The sharpener's guide bar stands on two legs. One is threaded for height setting; this is the other, which only slides and is clamped.

The bar is 12 mm round S355 steel, with an 8 mm flat-bottomed hole, 4 mm deep, in its underside for the leg; the joint is permanent. The leg drops into a socket with a 12.5 mm bore and is held there by an M6 screw pressing on its side. The bar's axis must be able to rise to 143 mm above the screw's axis with the leg still held. A 60 N push at the stone then puts 63 N on this leg's top, sideways or upward, 130 mm above the socket's mouth. Water runs down it. 4,000 a year are needed.

A 12 mm round leg leaves 0.5 mm of play in the socket, so it slides easily. Bending at the socket's mouth is 63 N x 130 mm on 170 mm³, or 48 MPa.

It is turned from S355, the same weldable steel as the bar, and chrome plated against water. The lower end lies 150 mm below the bar's axis, so at full height it still reaches 7 mm past the lock screw's axis. A 7.9 mm tenon, 4 mm long, fills the bar's hole and holds the leg square for welding. Below it the shoulder is chamfered, which makes room for the weld all round. A 1.2 mm chamfer at the lower end leads the leg into its socket.

The part in CadQuery (millimetres):

```python
"""Plain leg."""

import cadquery as cq

BAR_D = 12
LEG_L = 150
TENON_D, TENON_TOP = 8, -2  # the legs enter the bar


def turned(*points):
    """A body of revolution about z, from (radius, z) corners."""
    return cq.Workplane("XZ").polyline(points).close().revolve(360, (0, 0, 0), (0, 1, 0))


r, tenon = BAR_D / 2, TENON_D / 2 - 0.05

result = turned(
    (0, -LEG_L),
    (r - 1.2, -LEG_L),
    (r, 1.2 - LEG_L),
    (r, -r - 2),
    (tenon, -r),
    (tenon, TENON_TOP),
    (0, TENON_TOP),
)
```
